The front edge of a small guitar takes the knocks and shows the top's end grain. Design the strip that covers it. Datum: centreline at the neck end, on the top's face; x outward, mm.

The body's outline runs straight to x = 35, then in tangent arcs (radius/turn) 95/25°, 71/66°, 240/19°, 54/−65°, 168/54°, 99/54°, 175/27°, then straight to the centreline; the other half mirrors it. The top is 2.8 thick and the sides 2.5. Inside the sides, a lining 5 wide and 12 high, with a block at neck and tail, is glued to them and to the top's underside. A ledge for the strip will be routed into both once they are glued together. A decorative groove starts 5.5 inside the outline and must stay whole. At the neck, the tenon's notch reaches x = 20 each way, under a fingerboard 55 wide. The player's forearm rests on this edge. 2,000 sets a year.

Knocks call for a harder wood than spruce, so the strip is maple. Its pale colour also marks the edge. It is cut flat and bent hot; the tightest arc, 54 mm, is over 21 times its 2.5 mm width.

That width equals the side's thickness, so the strip stands squarely on the side and stays 3 mm clear of the decorative groove. Its ledge cuts away the whole joint between side and top, so the lining and the blocks hold the top there. Its height of 4 mm covers the whole edge of the top and 1.2 mm of the lining and blocks below, and ties top and side together with glue on two faces.

The upper outer edge is rounded to 2 mm for the forearm. One strip runs right round, about 1.28 m long, so there is no joint at the tail. Its two ends stop 20 mm from the centreline, where the fingerboard hides them.

The model, in FreeCAD:

```python
"""Binding."""

from math import copysign, cos, radians, sin
import FreeCAD as App
import Part
from FreeCAD import Vector

rim_arcs = [(95, 25), (71, 66), (240, 19), (54, -65), (168, 54), (99, 54), (175, 27)]  # radius and turn, neck to tail
neck_flat = 35
side_t = 2.5
binding_h = 4
edge_r = 2
top_notch_w = 40
top_notch_l = 24


def rim_line(inset):
    """The bass half of the outline, inset from the edge, from the neck to the tail."""
    points = [Vector(neck_flat, inset, 0)]  # arc ends, with a midpoint between each pair
    x, y, heading = neck_flat, inset, 0
    for radius, turn in rim_arcs:
        r = copysign(radius, turn) - inset  # negative where the rim turns right
        a = radians(heading)
        cx, cy = x - r * sin(a), y + r * cos(a)
        mid = radians(heading + turn / 2)
        heading += turn
        end = radians(heading)
        x, y = cx + r * sin(end), cy - r * cos(end)
        points += [Vector(cx + r * sin(mid), cy - r * cos(mid), 0), Vector(x, y, 0)]
    return points


def arcs(points):
    return [Part.Arc(*points[i:i + 3]).toShape() for i in range(0, len(points) - 2, 2)]


def outline(inset):
    bass = rim_line(inset)
    treble = [Vector(-p.x, p.y, 0) for p in reversed(bass)]
    neck = Part.makeLine(treble[-1], bass[0])
    tail = Part.makeLine(bass[-1], treble[0])
    return Part.Face(Part.Wire([neck] + arcs(bass) + [tail] + arcs(treble)))


binding = outline(0).extrude(Vector(0, 0, -binding_h))
top_edges = [e for e in binding.Edges if e.BoundBox.ZMin > -edge_r]
binding = binding.makeFillet(edge_r, top_edges)
binding = binding.cut(outline(side_t).extrude(Vector(0, 0, -binding_h)))
top_notch = Part.makeBox(top_notch_w, top_notch_l, binding_h,
                         Vector(-top_notch_w / 2, -top_notch_l / 2, -binding_h))
binding = binding.cut(top_notch).removeSplitter()

result = binding
Part.show(result)
```
